- The visible top of a dust dock's lid, and the place where a finger lifts it.
- Datum: the lid's upper rim; depths run down.
- The lid is a painted ABS frame, hinged at the rear. Its recess is 270 × 154 mm and 2 mm deep, with corner radii of 29 mm at the front and 17 mm at the rear, over a floor 2 mm thick. In the middle of its rear edge a notch 10 mm wide and 0.4 mm deep makes room for the stub of the top's gate.
- The frame's front face has a notch, open at the top and about 1 mm deep: 60.4 mm wide at the rim, 48.4 mm at its foot, 6.7 mm down. A gap 56.4 mm wide and 2 mm deep joins it to the recess.
- With its duct blocked, the dock sucks at 30 kPa on the lid's floor, over an opening of 194 × 132 mm.
- Opened weekly, often by older hands; dusted and wiped.
- 60,000 a year.

30 kPa over that opening is 0.194 × 0.132 × 30,000 = 770 N, a lot for a 2 mm floor alone. The top is therefore a full 2 mm plate, glued down over the floor, so that both can work as one plate 4 mm thick. ABS on ABS bonds well, as long as the recess and the gap in front of it are kept free of paint. How far the pair bows has to be tested.

The plate is 269.6 × 153.6 mm, which leaves an even joint of 0.2 mm and brings its face level with the rim. The gate goes in the middle of the rear edge, where the notch widens the joint to 0.6 mm for its stub.

At the front a neck 56 mm wide leads over the frame to a tab that hangs 6.5 mm down in the notch. The tab is 3 mm thick at the top and stands about 2 mm out from the frame's face, enough for a fingertip to catch from below. It tapers from 60 to 48 mm, like the notch. Plate and tab are one moulding, so the tab does not hang on a small joint of its own. The pull peels at the front edge of the glued face first, so the glue must run right up to that edge and under the neck.

The tab's front and back stand 6.5 and 4.5 mm deep in the mould, and without draft they would scrape there. Both therefore lean in by 1° toward the foot, which thins it by about 0.2 mm, to 2.8 mm.

CAD program (build123d, mm):

```python
"""Lid top. The dark top of the lid, with the finger tab at its front. The lid's upper rim lies at z = 350, and the front faces -y."""

from build123d import *

DRAFT = 1
WALL = 2
DOCK_HALF = 138
DOCK_Y = (146, 306)
DOCK_H = 350
DOCK_CORNERS = (32, 20)
DOCK_MID = sum(DOCK_Y) / 2
PLANES = {"x": Plane.YZ, "y": Plane.XZ, "z": Plane.XY}


def rect(x0, x1, y0, y1, r=0):
    with BuildSketch() as s:
        with Locations(((x0 + x1) / 2, (y0 + y1) / 2)):
            RectangleRounded(abs(x1 - x0), abs(y1 - y0), r) if r else Rectangle(abs(x1 - x0), abs(y1 - y0))
    return s.sketch


def poly(points, r=0):
    area = sum(a[0] * b[1] - a[1] * b[0] for a, b in zip(points, [*points[1:], points[0]]))
    with BuildSketch() as s:
        Polygon(*(points if area > 0 else points[::-1]), align=None)
        if r:
            fillet(s.vertices(), r)
    return s.sketch


def rounded(sketch, r, where):
    """The sketch with a radius at each corner that `where` picks."""
    with BuildSketch() as s:
        add(sketch)
        fillet([v for v in s.vertices() if where(v)], r)
    return s.sketch


def prism(sketches, start, end, draft=DRAFT, along="z"):
    """Sketches extruded along an axis from start to end, narrowing by the draft as they go."""
    way = -1 if along == "y" else 1
    base, run, solids = PLANES[along].offset(way * start), PLANES[along].z_dir * way * (end - start), []
    for sketch in sketches if isinstance(sketches, list) else [sketches]:
        for face in sketch.faces():
            solid = Solid.extrude(base * face, run)
            if draft:
                flanks = [f for f in solid.faces() if abs(f.normal_at().dot(base.z_dir)) < 0.5]
                solid = solid.draft(flanks, Plane(base.origin, z_dir=run), draft)
            solids.append(solid)
    return solids


def block(sketch, start, end, draft=DRAFT, along="z"):
    return prism(sketch, start, end, draft, along)[0]


def pad(sketches, start, end, draft=DRAFT, along="z"):
    add(prism(sketches, start, end, draft, along))


def dock_plan(inset):
    plan = rect(inset - DOCK_HALF, DOCK_HALF - inset, DOCK_Y[0] + inset, DOCK_Y[1] - inset)
    plan = rounded(plan, DOCK_CORNERS[0] - inset, lambda v: v.Y < DOCK_MID)
    return rounded(plan, DOCK_CORNERS[1] - inset, lambda v: v.Y > DOCK_Y[1] - inset - 0.1)


def lid_tab(grow):
    shape = poly([(-24 - grow, DOCK_H - 6.5 - grow), (24 + grow, DOCK_H - 6.5 - grow), (30 + grow, DOCK_H), (-30 - grow, DOCK_H)])
    faces = block(rect(-40, 40, DOCK_Y[0] - 1, DOCK_Y[0] + 2 + grow), DOCK_H, DOCK_H - 8)  # front and back, drafted toward the foot
    tab = (block(shape, DOCK_Y[0] - 2, DOCK_Y[0] + 4, 0, "y") & faces).solid()
    return tab.fuse(block(rect(-28 - grow, 28 + grow, DOCK_Y[0], DOCK_Y[0] + 5), DOCK_H - WALL, DOCK_H, 0))


with BuildPart() as p:
    pad(dock_plan(3.2), DOCK_H - WALL, DOCK_H, 0)
    add(lid_tab(0))

result = p.part
```
